- Housing and cylinder of a pneumatic gripper; 7 bar, oil mist, 1,000 a year.
- Datum: centre of the mounting face; x lengthwise, depths downward. Both halves match.
- Robot: four M5 on 38 x 19 mm; 4 mm dowels at (-9.5, 9.5) and (9.5, -9.5).
- Opposed pistons, axis 22 deep: 12 mm seals and bands work from x = 1.7 to 19.4. Opening air enters between them.
- 4 mm drive pins rise from the jaws into the pistons, travelling x = 22.7 to 35.2.
- Jaws: T heads 17.91 wide, 35.05 to 40.45 deep; necks 11.6; flanges from 44.2 deep. Each pulls down with 230 N.
- Caps: M18 x 1, from x = 37.6 to 60, 14.92 then 15.92 diameter, changing at x = 46.2, where closing air enters. M2 lock screws at x = 56.4.
- Pinion pivot, central: 4.035 stem, 5.3 long, upward from the jaw heads.
- Front: two M5 fittings, one 4 mm round switch.

Everything lengthwise suits an extrusion, so 6061 is extruded to the outline, sawn, and milled to 120 mm long. The T guide, 18 over 12 mm wide, is then finished by cutting, and the part is hard anodised. A relief 3.5 mm deep along the back saves weight and still leaves 2.5 mm behind the cap threads.

The bore is honed to 12.04 mm, because anodising closes it to 12. That length ends at x = 19.5, just past the bands. Beyond it the bore opens on a 30 degree ramp to 13, steps at the cap's shoulder to 15, and opens on another ramp to 16 mm, so seals enter without meeting a sharp edge. The drive slots are 4.4 mm wide and start at x = 20.2, outside the sealed length.

One 3 mm gallery, 6 mm below the top, carries closing air to a riser at each cap. Opening air passes a 0.6 mm orifice into the middle. The pivot hole stops 1.4 mm short of the bore.

CAD program (FreeCAD, mm):

```python
"""Body. Heights run upward from the jaws' finger faces, so the mounting face is at z = 48, and a depth in the brief is 48 - z."""

import FreeCAD as App
import Part
from FreeCAD import Vector
from math import radians, sin, sqrt, tan

LENGTH, HEIGHT = 120, 44
DEPTH = 30
BOTTOM = 4  # the jaws stand this far below the body
TOP, FRONT, END = BOTTOM + HEIGHT, -DEPTH / 2, LENGTH / 2
CORNER_R = 0.5
LEAD_IN = 0.3  # chamfer at the mouth of every seat
PITCH = {2: 0.4, 4: 0.7, 5: 0.8, 6: 0.75, 18: 1}  # metric threads; M6 and M18 are fine
TAP_ROOM, REAM_ROOM, REAM_STOCK = 1.3, 0.6, 0.2  # how much deeper and smaller a blind hole is drilled
WAIST_Y, WAIST_Z, WAIST_SLOPE, WAIST_R = 11.5, (15, 38), 2, 2  # relief along the back
SLOT_Z, SLOT_THROAT, SLOT_R = 36.2, 3.2, 0.5
SLOT_D, SLOT_AXIS = 4.3, 2.3
BORE_Z, GALLERY_Z = TOP - 22, TOP - 6  # the lower port opens the jaws, the upper port closes them
BORE, BORE_END = 12, 19.5  # piston seals and wear bands stay within this length
BORE_HONED = BORE + 0.04  # hard anodising closes it to H8; polished to Ra 0.3
CLEAR_BORE, SHOULDER_X = 13, 37.6  # the drive slot opens into this length, and the cap stops at its end
NOSE_SEAT, NOSE_SEAT_END, CAP_SEAT, CAP_SEAT_END = 15, 44.2, 16, 50.6  # for the cap's two O-rings
CAP_THREAD, CAP_THREAD_DEPTH = 18, 7
RAMP, RAMP_ANGLE, EDGE = 0.5, 30, 0.2
RAMP_L, EDGE_L = RAMP / tan(radians(RAMP_ANGLE)), EDGE / tan(radians(RAMP_ANGLE))
LOCK_X, LOCK_THREAD, LOCK_MOUTH = 56.4, 2, 2.3
PORT_THREAD, PORT_DEPTH, FEED_D = 5, 6.7, 2  # M5 x 0.8 ports to ISO 16030, with 5 of full thread
PORT_ORIFICE = 0.6
GALLERY_D, GALLERY_BALL, RISER_X, RISER_D, RISER_BALL = 3, 4, 46.2, 2, 3  # pressed balls close the passages
BALL_PRESS = 0.07
MOUNT_X, MOUNT_Y, MOUNT_THREAD, MOUNT_DEPTH = 38, 19, 5, 7  # four M5 holes
MOUNT_DOWELS, MOUNT_DOWEL_D, MOUNT_DOWEL_DEPTH = [(-9.5, MOUNT_Y / 2), (9.5, -MOUNT_Y / 2)], 4, 5  # H7
NECK_W, HEAD_W, LIP_Z, ROOF_Z = 12, 18, 7.5, 13
DRIVE_X = 22.7
DRIVE_D = 4
DRIVE_SLOT_W, OVERTRAVEL = 4.4, 0.5  # behind pads and bumpers, the pin stops hard on the slot's end and the cap's nose
DRIVE_SLOT_X = DRIVE_X - DRIVE_D / 2 - OVERTRAVEL + DRIVE_SLOT_W / 2
PIVOT_D = 4
PIVOT_DEPTH = 5


def pilot(point, direction, d, depth):
    return [Part.makeCylinder(d / 2, depth, point, direction)]


def countersunk_hole(point, direction, d, mouth, depth):
    """A hole with a 90 degree countersink."""
    return [Part.makeCylinder(d / 2, depth, point, direction),
            Part.makeCone(mouth / 2, 0, mouth / 2, point, direction)]


def core(thread):
    return round(thread - PITCH[thread], 1)


def tapped_hole(point, direction, thread, depth):
    return (countersunk_hole(point, direction, thread, thread + 2 * LEAD_IN, depth)
            + pilot(point, direction, core(thread), depth + TAP_ROOM))


def reamed_hole(point, direction, d, depth, under=0.0):
    return (countersunk_hole(point, direction, d - under, d + 2 * LEAD_IN, depth)
            + pilot(point, direction, d - REAM_STOCK, depth + REAM_ROOM))


def guide_points(stock=0.0):
    """The T guide from its front lip to its back lip, with stock on its faces."""
    neck, head = NECK_W / 2 - stock, HEAD_W / 2 - stock
    half = [(neck, BOTTOM), (neck, LIP_Z + stock), (head, LIP_Z + stock), (head, ROOF_Z - stock)]
    return [(-y, z) for y, z in half] + half[::-1]


def body_outline(stock=0.0):
    """The body's section without its sensor slot, as corners (y, z, radius)."""
    low, high = WAIST_Z
    back = [(-FRONT, BOTTOM, CORNER_R), (-FRONT, low, WAIST_R), (WAIST_Y, low + WAIST_SLOPE, WAIST_R),
            (WAIST_Y, high - WAIST_SLOPE, WAIST_R), (-FRONT, high, WAIST_R), (-FRONT, TOP, CORNER_R), (FRONT, TOP, CORNER_R)]
    return [(FRONT, BOTTOM, CORNER_R)] + [(y, z, 0) for y, z in guide_points(stock)] + back


def rounded_edges(corners):
    """Lines and arcs at x = -END through corners (y, z, radius), from the first to the last."""
    points = [Vector(-END, y, z) for y, z, _ in corners]
    edges, start = [], points[0]
    for i in range(1, len(points) - 1):
        corner, radius = points[i], corners[i][2]
        if radius:
            back = (points[i - 1] - corner).normalize()
            ahead = (points[i + 1] - corner).normalize()
            half = back.getAngle(ahead) / 2
            first = corner + back * (radius / tan(half))
            last = corner + ahead * (radius / tan(half))
            middle = corner + (back + ahead).normalize() * (radius / sin(half) - radius)
            edges.append(Part.LineSegment(start, first).toShape())
            edges.append(Part.Arc(first, middle, last).toShape())
            start = last
        else:
            edges.append(Part.LineSegment(start, corner).toShape())
            start = corner
    edges.append(Part.LineSegment(start, points[-1]).toShape())
    return edges


def bore_steps():
    """The stepped bore from the middle to one end, as (x, diameter)."""
    thread_x = END - CAP_THREAD_DEPTH
    return [(0, BORE_HONED), (BORE_END, BORE_HONED), (BORE_END + RAMP_L, CLEAR_BORE),
            (SHOULDER_X - EDGE_L, CLEAR_BORE), (SHOULDER_X, CLEAR_BORE + 2 * EDGE), (SHOULDER_X, NOSE_SEAT),
            (NOSE_SEAT_END, NOSE_SEAT), (NOSE_SEAT_END + RAMP_L, CAP_SEAT),
            (CAP_SEAT_END, CAP_SEAT), (CAP_SEAT_END + RAMP_L, core(CAP_THREAD)), (thread_x, core(CAP_THREAD)),
            (thread_x, CAP_THREAD), (END - LEAD_IN, CAP_THREAD), (END, CAP_THREAD + 2 * LEAD_IN)]


# The section runs from the lower lip of the sensor slot round to the upper lip, and the slot's arc closes it
slot_y = FRONT + SLOT_AXIS
throat_y = slot_y - sqrt((SLOT_D / 2) ** 2 - (SLOT_THROAT / 2) ** 2)
slot_low, slot_high = SLOT_Z - SLOT_THROAT / 2, SLOT_Z + SLOT_THROAT / 2
outline = ([(throat_y, slot_low, 0), (FRONT, slot_low, SLOT_R)] + body_outline()
           + [(FRONT, slot_high, SLOT_R), (throat_y, slot_high, 0)])
slot_arc = Part.Arc(Vector(-END, throat_y, slot_high), Vector(-END, slot_y + SLOT_D / 2, SLOT_Z),
                    Vector(-END, throat_y, slot_low)).toShape()
section = Part.Face(Part.Wire(rounded_edges(outline) + [slot_arc]))
body = section.extrude(Vector(LENGTH, 0, 0))

# The gallery, turned so that its seam lies at the back, clear of the risers and the feed hole
gallery = Part.makeCylinder(GALLERY_D / 2, LENGTH, Vector(-END, 0, GALLERY_Z), Vector(1, 0, 0))
body = body.cut(gallery.rotated(Vector(0, 0, GALLERY_Z), Vector(1, 0, 0), -90))

# The stepped bore, and the seats of the gallery's plugs
steps = bore_steps()[1:]
profile = [(-END, 0)] + [(-x, d) for x, d in steps[::-1]] + steps + [(END, 0)]
points = [Vector(x, d / 2, BORE_Z) for x, d in profile]
bore = Part.Face(Part.makePolygon(points + points[:1])).revolve(Vector(0, 0, BORE_Z), Vector(1, 0, 0), 360)
body = body.cut(bore)
holes = []
for side in (1, -1):
    holes += reamed_hole(Vector(side * END, 0, GALLERY_Z), Vector(-side, 0, 0), GALLERY_BALL, GALLERY_BALL, BALL_PRESS)
body = body.cut(holes)

# Mounting face: screws, dowels, and the risers from the gallery down to the caps
down = Vector(0, 0, -1)
holes = []
for x in (-MOUNT_X / 2, MOUNT_X / 2):
    for y in (-MOUNT_Y / 2, MOUNT_Y / 2):
        holes += tapped_hole(Vector(x, y, TOP), down, MOUNT_THREAD, MOUNT_DEPTH)
for x, y in MOUNT_DOWELS:
    holes += reamed_hole(Vector(x, y, TOP), down, MOUNT_DOWEL_D, MOUNT_DOWEL_DEPTH)
for x in (-RISER_X, RISER_X):
    holes += reamed_hole(Vector(x, 0, TOP), down, RISER_BALL, RISER_BALL, BALL_PRESS)
    holes += pilot(Vector(x, 0, TOP), down, RISER_D, TOP - BORE_Z)
body = body.cut(holes)

# Port face: two ports with their feed holes, and the holes for the caps' lock screws
inward = Vector(0, 1, 0)
holes = []
for z, feed in ((BORE_Z, PORT_ORIFICE), (GALLERY_Z, FEED_D)):
    holes += tapped_hole(Vector(0, FRONT, z), inward, PORT_THREAD, PORT_DEPTH)
    holes += pilot(Vector(0, FRONT, z), inward, feed, -FRONT)
for x in (-LOCK_X, LOCK_X):
    holes += countersunk_hole(Vector(x, FRONT, BORE_Z), inward, LOCK_THREAD, LOCK_MOUTH, -FRONT)
body = body.cut(holes)

# Roof of the guide: slots for the drive pins, which run out through the caps' shoulders, and the pinion's pivot
r = DRIVE_SLOT_W / 2
holes = []
for side in (1, -1):
    inner, outer = side * DRIVE_SLOT_X, side * SHOULDER_X
    a, b = Vector(inner, -r, ROOF_Z), Vector(outer, -r, ROOF_Z)
    c, d = Vector(outer, r, ROOF_Z), Vector(inner, r, ROOF_Z)
    slot = Part.Wire([
        Part.LineSegment(a, b).toShape(),
        Part.Arc(b, Vector(outer + side * r, 0, ROOF_Z), c).toShape(),
        Part.LineSegment(c, d).toShape(),
        Part.Arc(d, Vector(inner - side * r, 0, ROOF_Z), a).toShape(),
    ])
    holes.append(Part.Face(slot).extrude(Vector(0, 0, BORE_Z - ROOF_Z)))
holes += reamed_hole(Vector(0, 0, ROOF_Z), Vector(0, 0, 1), PIVOT_D, PIVOT_DEPTH)
body = body.cut(holes)

result = body.removeSplitter()
Part.show(result)
```
